A drone's motor sits on a metal mount at the end of an arm. This part protects both when the arm is set down or knocked. Datum: rotor axis, and the ground plane as z = 0; the arm leaves toward -y.

- Arm: 60 mm diameter, axis at z = 45.
- Mount: 32.5 mm radius round that axis, y = -45 to 45. Feet at x = ±30, y = ±14 have M4 threads facing down at z = 19. A keel 12 wide reaches z = 10; lugs reach x = 45, wings x = ±50.
- Motor foot: 117 mm diameter from z = 87 up. Knocks must not reach it.
- Motor dish above: 166 mm diameter, underside z = 92. It draws cooling air from below.
- Three 6.5 mm leads pass on the -x side and round the mount's front.
- Reachable from below: motor screws at (±43.3, ±25), pinch screws at x = 39.5, y = -37, 0, 37, and one screw at (0, 0).
- Within 220 mm width and 130 mm ahead of the axis.
- Wet fields, -20 to 50 C; 800 a year.

The part has to absorb knocks and weigh little, so it is a thick block of moulded bead foam (expanded polypropylene), 182 mm wide and 90 high. That leaves 2 mm under the dish.

The nose is round, with 28 mm of foam between its outside and the well, 20 at the side groove and about 6 at the chamfered top edge. The mount lies in a cradle shaped to its belly, feet and keel. A buttress 25 mm wide on the +x side bridges the well ahead of the mount up to z = 70, so a push on the nose goes into the mount. The other side stays free for the leads. Foam keeps 1 mm away from the motor's foot.

Air enters by the rear bay and by four notches in the top edge, each 21 wide and 15 deep. Ways 11 mm wide through the floor reach the motor, pinch and centre screws, and drain the well. Four stepped seats take flanged bushes for the M4 screws.

The mould halves open across the arm, to left and right, as the side groove would lock them along it; slides form the well, the rear bay and the floor holes.

The part in build123d (millimetres):

```python
"""Guard."""

from functools import cache
from math import cos, radians, sin
from build123d import *

TUBE_D = 60
TUBE_Z = 45
MOUNT_L, MOUNT_R = 90, 32.5
DECK_Z = 42
MOTOR_PCD = 100
MOTOR_ANGLES = (30, 150, 210, 330)
FEET_Z, FOOT_X, FOOT_Y = -26, 30, 14  # the guard is screwed to them
FOOT_W = 8
KEEL_Z, KEEL_W = -35, 12  # for the anti-turn screw
PINCH_X = 39.5
PINCH_YS = (-37, 0, 37)
GUARD_R, GUARD_H = 91, 90
GUARD_NOSE, GUARD_REAR = 25, -55  # the nose's centre and the rear face
GUARD_CHAMFER, GUARD_BAND = 21, 27  # the band is half the height of the upright side
GROOVE_DEPTH, GROOVE_MOUTH, GROOVE_ROOT = 8, 27, 12
GROOVE_END, GROOVE_FLARE = -46, 37
BAY_W, BAY_H, BAY_CORNER, BAY_DEPTH = 144, 48, 11, 45
INLET_Y, INLET_D, INLET_FLOOR = 28, 21, 75
WELL_R, WELL_REAR, WELL_Z = 63, -47, 27  # the mount lies in a cradle in the well's floor
CRADLE_OUT = 53  # under the pinch lugs it takes in the ways to the screws
BUTTRESS_X, BUTTRESS_TOP = (20, 45), 70  # leads a push on the nose into the mount
CARRIER_GAP = 1  # under and round the motor's foot
KEY_WAY = 11  # in the floor, under each screw of the mount
BUSH_D = 7
BUSH_L = 7
BUSH_FLANGE, BUSH_FLANGE_T, BUSH_GRIP, BUSH_SQUEEZE = 15, 1.2, 0.3, 0.6
BUSH_Z = TUBE_Z + FEET_Z - BUSH_L  # the screws' heads lie 10 inside the foam
FOOT_Z = TUBE_Z + DECK_Z
SEAT_D = 117


def polar(r, angle):
    return r * cos(radians(angle)), r * sin(radians(angle))


def turned(outline):
    """A solid of revolution about z from (radius, z) corners, for the open BuildPart."""
    with BuildSketch(Plane.XZ, mode=Mode.PRIVATE) as half:
        Polygon(*outline, align=None)
    return Solid.revolve(half.sketch.face(), 360, Axis.Z)


def bore(at, way, d, depth):
    """A cutter for a hole from a point, along a direction."""
    return Solid.make_cylinder(d / 2, depth, Plane(origin=at, z_dir=way))


MOTOR_HOLES = [polar(MOTOR_PCD / 2, a) for a in MOTOR_ANGLES]
GUARD_SCREWS = [(i * FOOT_X, j * FOOT_Y) for i in (1, -1) for j in (1, -1)]


def groove_section(y, depth, mouth, root):
    """The side groove's cutter at one place along the guard's right side."""
    corners = [(GUARD_R - depth, -root / 2), (GUARD_R, -mouth / 2), (GUARD_R + 2, -mouth / 2 - 1), (GUARD_R + 2, mouth / 2 + 1), (GUARD_R, mouth / 2), (GUARD_R - depth, root / 2)]
    return Face(Wire.make_polygon([(x, y, GUARD_H / 2 + z) for x, z in corners]))


@cache
def guard_form():
    """The guard's outside: a chamfered block with a round nose and a groove that fades toward the rear."""
    with BuildPart() as form:
        with BuildSketch(Plane.XZ.offset(-GUARD_NOSE)) as half:
            Polygon((0, 0), (GUARD_R - GUARD_CHAMFER, 0), (GUARD_R, GUARD_H / 2 - GUARD_BAND), (GUARD_R, GUARD_H / 2 + GUARD_BAND), (GUARD_R - GUARD_CHAMFER, GUARD_H), (0, GUARD_H), align=None)
            fillet(half.vertices().filter_by(lambda v: v.X > 1), 4)
        side = extrude(amount=GUARD_NOSE - GUARD_REAR)
        mirror(side, about=Plane.YZ)
        nose = Axis((0, GUARD_NOSE, 0), (0, 0, 1))
        revolve(half.sketch, nose, 180)
        fillet(form.faces().sort_by(Axis.Y)[0].edges(), 2)
        deep = groove_section(GUARD_NOSE, GROOVE_DEPTH, GROOVE_MOUTH, GROOVE_ROOT)
        fading = Solid.make_loft([deep.outer_wire(), groove_section(GROOVE_END, 0.3, GROOVE_FLARE, GROOVE_FLARE - 1).outer_wire()], ruled=True)
        add([Solid.revolve(deep, 180, nose), fading, fading.mirror(Plane.YZ)], mode=Mode.SUBTRACT)
    return form.part


def guard_well():
    """The well, the cradle that takes the mount's feet, belly and keel, and the four air inlets."""
    with BuildPart(mode=Mode.PRIVATE) as well:
        with BuildSketch(Plane.XY.offset(WELL_Z)) as plan:
            with Locations((0, GUARD_NOSE)):
                Circle(WELL_R)
                Rectangle(2 * WELL_R, GUARD_NOSE - WELL_REAR, align=(Align.CENTER, Align.MAX))
            fillet(plan.vertices().group_by(Axis.Y)[0], 6)
        extrude(amount=GUARD_H)
        with Locations((BUTTRESS_X[0], MOUNT_L / 2, 0)):
            Box(BUTTRESS_X[1] - BUTTRESS_X[0], WELL_R, BUTTRESS_TOP, align=Align.MIN, mode=Mode.SUBTRACT)
        with BuildSketch(Plane.XZ):
            with Locations((0, TUBE_Z)):
                Circle(MOUNT_R)
            for left, right, z in ((-FOOT_X - FOOT_W / 2, CRADLE_OUT, FEET_Z), (-KEEL_W / 2, KEEL_W / 2, KEEL_Z)):
                with Locations((left, TUBE_Z + z)):
                    Rectangle(right - left, -z, align=Align.MIN)
        extrude(amount=MOUNT_L / 2, both=True)
        add(bore((0, 0, FOOT_Z - CARRIER_GAP), (0, 0, 1), SEAT_D + 2 * CARRIER_GAP, WELL_Z))
        with BuildSketch(Plane.YZ):
            with Locations(*[(y, INLET_FLOOR + INLET_D) for y in (-INLET_Y, INLET_Y)]):
                SlotOverall(2 * INLET_D, INLET_D, rotation=90)
        extrude(amount=GUARD_R, both=True)
    return well.part


def guard_bay():
    """The opening in the rear face: the tube's hole, with a bay for leads and air on each side."""
    with BuildPart(mode=Mode.PRIVATE) as bay:
        with BuildSketch(Plane.XZ.offset(-GUARD_REAR)) as mouth:
            with Locations((0, TUBE_Z)):
                Rectangle(BAY_W, BAY_H)
            chamfer(mouth.vertices(), BAY_CORNER)
            fillet(mouth.vertices(), 4)
            with Locations((0, TUBE_Z)):
                Circle(TUBE_D / 2 + 0.5)
        extrude(amount=-BAY_DEPTH)
    return bay.part


def guard_holes():
    """In the floor: seats for four bushes, and ways to the motor, pinch and anti-turn screws, which also drain it"""
    seat, hole = BUSH_Z + BUSH_FLANGE_T - BUSH_SQUEEZE, (BUSH_D - BUSH_GRIP) / 2
    stepped = turned([(0, 0), (BUSH_FLANGE / 2 + 0.5, 0), (BUSH_FLANGE / 2 + 0.5, seat), (hole, seat), (hole, WELL_Z), (0, WELL_Z)])
    with BuildSketch(mode=Mode.PRIVATE) as ways:
        with Locations((0, 0), (PINCH_X, 0), *(at for at in MOTOR_HOLES if at[0] < 0)):
            Circle(KEY_WAY / 2)
        for motor, y in ((MOTOR_HOLES[0], PINCH_YS[-1]), (MOTOR_HOLES[-1], PINCH_YS[0])):  # neighbours share a slot
            SlotArc(Edge.make_line(motor, (PINCH_X, y)), KEY_WAY)
    return [Pos(x, y) * stepped for x, y in GUARD_SCREWS] + [Solid.extrude(face, (0, 0, WELL_Z)) for face in ways.faces()]


with BuildPart() as guard:
    add(guard_form())
    for room in (guard_well(), guard_bay(), guard_holes()):
        add(room, mode=Mode.SUBTRACT)

result = guard.part
```
